This arm holds the tilting drive of a rotary evaporator in front of its lift tower. Datum: flask plane y 0, tower axis x 0, bench z 0, lift at its reference height.

- Lift carriage: flat plate with its face at x 19.25 and 5.5 mm holes at y 115, z 263 and 295. The tower's front is at y 126.
- Drive: 60 N acting at y 0. It hangs on a 6 mm hinge pin at x 25.5, z 285.1, by two eyes of 5.7 mm radius with outer faces at y 42 and 92. It swings through 29°.
- Tilt spindle: 10 mm across, held in a swivelling barrel, 12 × 28 mm, that lies along y at x 32, z 250, centred on y 80. The spindle's knob end tilts from 4° below level to 26° above.
- Knob: comes in to x 49 at y 80, over a 33 mm bezel ring.

We build 800 a year, wiped with ethanol.

The bracket is a short cantilever with a hinge at one end and bolts at the other. It is sawn 78 mm long from a solid 6063-T6 extrusion, then milled and bored.

The section is a wedge, 13.75 mm thick at the front and 38 mm at the bolts, where the lever is longest. There the moment is 60 × 115 = 6,900 N mm, or 216 N on each of two M5 screws 32 mm apart. Their threads are 14 mm deep. The sloping outer face carries the bezel.

A pocket takes the drive's eyes with 0.2 mm at each side. The front wall beside it bears most: 60 × 92 / 50 = 110 N on 9.8 mm of pin, or 1.9 MPa. The pin is a press fit, and a 4 mm hole from the back admits a punch to drive it out.

The barrel sits in a reamed bore that crosses a 14 × 31 mm window. It bears on 7 mm at each side, and the window's height lets the spindle swing.

The part in FreeCAD (millimetres):

```python
"""Bracket."""

from math import cos, radians, sin
import FreeCAD as App
import Part
from FreeCAD import Vector

PLATE_X = 15.25
PLATE_T = 4
PLATE_FACE = PLATE_X + PLATE_T
ARM_SCREWS = [(115, 263), (115, 295)]
X = Vector(1, 0, 0)
Y = Vector(0, 1, 0)
SLOPE, AXIS_Z = 30, 260
DOWN = Vector(cos(radians(SLOPE)), 0, -sin(radians(SLOPE)))
HINGE_AT, SPINDLE_Y = (34.5, 9.5), 80
HINGE = Vector(0, SPINDLE_Y, AXIS_Z) + DOWN.cross(Y) * HINGE_AT[0] + DOWN * HINGE_AT[1]
SWIVEL = Vector(32, SPINDLE_Y, 250)
BARREL_D = 12
BRACKET_Y = (32, 124)
BRACKET_Z = (232, 310)
LUGS_Y = (42, 92)
PITCH = {3: 0.5, 4: 0.7, 5: 0.8, 6: 1, 12: 1.5}  # M12 is the fine thread of glands and plugs


def prism(points, along):
    """A closed polygon, extruded."""
    return Part.Face(Part.makePolygon(points + points[:1])).extrude(along)


def oblong(y0, y1, z0, z1, radius, depth):
    """A block from x = 0 to depth, with its edges along x rounded."""
    block = Part.makeBox(depth, y1 - y0, z1 - z0, Vector(0, y0, z0))
    return block.makeFillet(radius, [e for e in block.Edges if abs(e.CenterOfMass.x - depth / 2) < 0.01])


def hole(at, along, d, depth):
    """A drilled hole with a conical end, begun 1 mm outside the face."""
    r = d / 2
    bore = Part.makeCylinder(r, depth + 1, at - along, along)
    return bore.fuse(Part.makeCone(r, 0, 0.6 * r, at + along * depth, along))


def tapped(at, along, m, depth):
    core = hole(at, along, m - PITCH[m], depth + 3 * PITCH[m])
    return core.fuse(Part.makeCylinder(m / 2, depth + 1, at - along, along))


BRACKET = [(PLATE_FACE, BRACKET_Y[0]), (33, BRACKET_Y[0]), (60, BRACKET_Y[1]), (PLATE_FACE, BRACKET_Y[1])]
BRACKET_CORNER = [(BRACKET_Y[0], 276), (60, BRACKET_Z[0]), (BRACKET_Y[0], BRACKET_Z[0])]
BRACKET_POCKET = (LUGS_Y[0] - 0.2, LUGS_Y[1] + 0.2, 270, BRACKET_Z[1] - 4, 5.5)
BRACKET_WINDOW, POCKET_FLOOR = (SPINDLE_Y - 7, SPINDLE_Y + 7, 236, 267, 6.5), 32.5
BRACKET_HOLES = [*(tapped(Vector(PLATE_FACE, y, z), X, 5, 14) for y, z in ARM_SCREWS),
                 hole(Vector(HINGE.x, BRACKET_Y[0], HINGE.z), Y, 5.97, 71),
                 hole(Vector(HINGE.x, BRACKET_Y[1], HINGE.z), -Y, 4, 22),  # for a punch that drives the hinge pin out
                 hole(Vector(SWIVEL.x, BRACKET_Y[1], SWIVEL.z), -Y, BARREL_D + 0.02, 60)]

part = prism([Vector(x, y, BRACKET_Z[0]) for x, y in BRACKET], Vector(0, 0, BRACKET_Z[1] - BRACKET_Z[0]))
middle = sum(BRACKET_Z) / 2
part = part.makeFillet(3, [e for e in part.Edges
                           if abs(e.CenterOfMass.z - middle) < 0.01 and e.CenterOfMass.x > PLATE_FACE + 1])
part = part.cut(prism([Vector(0, y, z) for y, z in BRACKET_CORNER], Vector(70, 0, 0)))
part = part.cut(oblong(*BRACKET_POCKET, POCKET_FLOOR))
part = part.cut(oblong(*BRACKET_WINDOW, 70))
for cutter in BRACKET_HOLES:
    part = part.cut(cutter)

result = part.removeSplitter()
Part.show(result)
```
